Needed: the rear edge member of a small foam-cored wing, 400 a year.

It closes the wing between two thin skins and gives the elevon's hinge tape a firm edge to stick to. Datum: the wing's rear edge, on the chord plane.

- The skins' inner faces are 5.0 mm apart at the rear edge and 6.5 mm apart 5 mm ahead of it. This holds along the whole span within 0.02 mm.
- End ribs stand 443.5 mm apart.
- The foam core in front is trimmed to suit, by up to 12 mm.
- The hinge tape sticks to the rear face. With its servo stalled, the elevon loads it with up to 16 N, spread over 442 mm.
- The same piece should serve left and right wings.
- Low mass; outdoor use on dry days.

Because the gap between the skins hardly changes from root to tip, one parallel strip fits everywhere. It can be sawn from cedar with two bevelled faces and cut to 443.5 mm, with no tapering.

The section is 5 mm deep, 6.4 mm high in front and 4.9 mm at the rear, which leaves 0.05 mm for glue under each skin. Each skin so gets a 5 mm wide glued land along its edge. The hinge load, about 0.04 N per millimetre, asks for nothing more, and extra depth would only replace foam with heavier wood.

Foam alone would crumble at this edge and give the tape nothing to hold. The rear face is painted. With one section all along and square ends, the same strip fits either wing.

The model, in build123d:

```python
"""Trailing strip. x runs along the span from one end, y aft, z up from the chord plane.

Origin: at that end, halfway up the front face, 5 mm ahead of the wing's rear edge.
"""

import math
from build123d import *

SPAN = 1010
PLATE_T = 2.5
ROOT_X, TIP_X = 55, SPAN / 2 - PLATE_T
ROOT_LE = 125
TIP_LE = 205
HINGE_Y = 348
SWEEP = (TIP_LE - ROOT_LE) / (TIP_X - ROOT_X)
GLUE = 0.1  # bond line
HINGE_T, HINGE_GAP = 6, 1
WING_END = HINGE_Y - HINGE_GAP / 2
ARCH, ARCH_POWER, NOSE_TRIM = 0.163, 0.6, 0.008
SKIN_T = 0.5
RIB_T, STRIP_W = 2, 5
CORE_X0, CORE_X1 = ROOT_X + RIB_T, TIP_X - RIB_T
CORE_END = WING_END - STRIP_W


def leading_edge(x):
    return ROOT_LE + (x - ROOT_X) * SWEEP


def ordinate(x, share, inset=0.0):
    """y and z of the wing's face at a share of the chord, inset under it, and its slope there."""
    chord = WING_END - leading_edge(x)
    arch = ARCH * share**ARCH_POWER - NOSE_TRIM
    slope = ARCH * ARCH_POWER * share ** (ARCH_POWER - 1) * (1 - share) - arch
    depth = inset / math.hypot(1, slope)
    return leading_edge(x) + share * chord + depth * slope, HINGE_T / 2 + chord * arch * (1 - share) - depth, slope


def wing_height(x, y):
    return ordinate(x, (y - leading_edge(x)) / (WING_END - leading_edge(x)))[1]


TRAILING_STRIP = [(y, side * (wing_height(CORE_X1, y) - SKIN_T - GLUE / 2)) for y, side in ((CORE_END, -1), (WING_END, -1), (WING_END, 1), (CORE_END, 1))]

with BuildPart() as strip:
    with BuildSketch(Plane.YZ):
        Polygon(*[(y - CORE_END, z) for y, z in TRAILING_STRIP], align=None)
    extrude(amount=CORE_X1 - CORE_X0)

result = strip.part
```
